A 6209 ball bearing (45 × 85 × 19 mm) sits in a steel sleeve inside a robot's forearm and carries a vertical drive shaft. Its outer ring rests against a shoulder above. Design what holds it from below.

From the bearing's lower face, the sleeve goes on for 12 mm, with a bore of 88 mm. The lower 8 mm of that are threaded M88×1.5. A bevel gear's hub, 64 mm across, turns in the middle, and nothing may stand out below the sleeve's end. The gear itself is 94 mm across and starts 8 mm below that end; it goes on after the bearing is held, and comes off first for a bearing change. The bearing's inner ring must not be touched.

The gear's teeth push the bearing up, against its shoulder. What is left is the weight of the shafts, about 12 kg, and shocks. It runs in oil and must come out for a bearing change. One per robot, 200 a year.

The sleeve offers a thread, so a threaded ring is the natural answer: it clamps the outer ring evenly all round and needs no room for screws. The force is small, some 120 N of shaft weight, and eight millimetres of M88×1.5 carry that many times over. C45 is enough.

The ring is 12 mm long and ends level with the sleeve. Its lower 8 mm are threaded. The upper 4 mm form a plain nose of 84 mm that passes the unthreaded part and presses on the bearing's 85 mm outer ring. The bore is 74 mm, which leaves 5 mm all round the turning hub and keeps well away from the inner ring.

There is no space for a hexagon, so two 3 mm holes, 5 mm deep and 80 mm apart, take a pin spanner from below while the gear is off.

Shocks could work the ring loose and drop it on the turning gear. Two dabs of low-strength locking compound, each some 10 mm long, on the clean thread prevent that. Compound all round would hold too hard for the spanner's 3 mm pins.

It is turned and threaded from tube, parted off and faced.

The part in OpenSCAD (millimetres):

```openscad
// Bearing ring. z points up and counts from the centre of the robot's wrist: the bearing's lower face lies at z = 335, the ring's lower end at z = 323.

$fn = 180;
eps = 0.01;

BEARING_OUTSIDE = 85;
TUBE_BEARING_Z = 335;
RING_THREAD = 88;
RING_START = TUBE_BEARING_Z - 12;
RING_END = TUBE_BEARING_Z - 4;
RING_BORE = 74;
edge = 1;

hole_d = 3;
hole_depth = 5;
hole_u = 40;

module ring() {
    thread_r = RING_THREAD / 2;
    collar_r = (BEARING_OUTSIDE - 1) / 2;
    bore_r = RING_BORE / 2;

    rotate_extrude()
        polygon([
            [thread_r - edge, RING_START],
            [thread_r, RING_START + edge],
            [thread_r, RING_END - edge],
            [thread_r - edge, RING_END],
            [collar_r, RING_END],
            [collar_r, TUBE_BEARING_Z - edge],
            [collar_r - edge, TUBE_BEARING_Z],
            [bore_r + edge, TUBE_BEARING_Z],
            [bore_r, TUBE_BEARING_Z - edge],
            [bore_r, RING_START + edge],
            [bore_r + edge, RING_START]
        ]);
}

difference() {
    ring();

    // for the pin spanner
    for (u = [-hole_u, hole_u])
        translate([u, 0, RING_START - eps])
            cylinder(d = hole_d, h = hole_depth + eps, $fn = 96);
}
```
